A shuttle car that carries van bodies runs on two outer lines of floor rail. This is the repeating length of those lines. Datum: middle of the running face at one joint, x along the rail.

- Carries 180 mm wheels with polyurethane tyres 65 mm wide, centred on the rail, 8 kN each.
- Feet stand every 592 mm from x = 0, and each joint must lie over a foot. A foot's upper plate weighs about 3.2 kg with its bolts.
- Sag between feet under one wheel: 0.3 mm at most.
- The running face is 110 mm above the floor; the feet need at least 55 mm of that.
- Levelling bolts, 24 mm across corners, stand 70 mm to either side of the middle.
- Wheels must cross joints without a knock.
- One length per line takes an earth lug on an M5 screw, on a flank. Any length must be able to serve.
- A length with its feet: 150 kg at most.
- Dry hall, weld spatter. 160 a year.

Solid S235 flat bar, 100 × 50 mm, needs only sawing and one tapped hole. Over a 592 mm span its second moment is 100 × 50³ / 12 = 1.04 × 10⁶ mm⁴, so 8 kN bends it 0.16 mm. A bar 30 mm high would bend more than four times as far and miss the limit.

The 100 mm width leaves 17.5 mm on each side of the tyre and clears the levelling bolts by about 8 mm.

The length is five foot pitches, 2,960 mm: 116 kg of bar and 16 kg of feet. Six pitches would pass 150 kg.

Both ends are cut at 45°. The 65 mm tyre then crosses the gap over 65 mm of travel, and part of it always rests on steel.

The M5 earth thread is 135 mm from the joint and 42 mm below the running face, low on the flank. Every length has it, so they are interchangeable.

The part in OpenSCAD (millimetres):

```openscad
// Rail.

$fn = 96;

PITCH = 0.8;  // M5
RAIL_W = 100;
RAIL_H = 50;
MITRE = 45;
FOOT_PITCH = 592;
FEET_A_RAIL = 5;
RAIL_L = FEET_A_RAIL * FOOT_PITCH;
RAIL_EARTH_X = 135;
RAIL_EARTH_DOWN = 42;
RAIL_EARTH_D = 5;
EARTH_THREAD = 10;
eps = 0.01;

// Hole from z = 0 down, open at the top.
module hole(d, depth) {
    translate([0, 0, -depth])
        cylinder(d = d, h = depth + eps);
}

// Tapped hole, drilled three pitches deeper than its thread.
module blind_thread(d, pitch, depth) {
    hole(d, depth);
    hole(d - pitch, depth + 3 * pitch);
}

// Rail bar from x = 0; the slanted joints let the wheels pass without a knock.
module rail(width, length) {
    lap = width / 2 * tan(MITRE);
    polygon([
        [-lap, -width / 2],
        [length - lap, -width / 2],
        [length + lap, width / 2],
        [lap, width / 2]
    ]);
}

difference() {
    translate([0, 0, -RAIL_H])
        linear_extrude(RAIL_H)
            rail(RAIL_W, RAIL_L);
    translate([RAIL_EARTH_X, -RAIL_W / 2, -RAIL_EARTH_DOWN])
        rotate([90, 0, 0])
            blind_thread(RAIL_EARTH_D, PITCH, EARTH_THREAD);
}
```
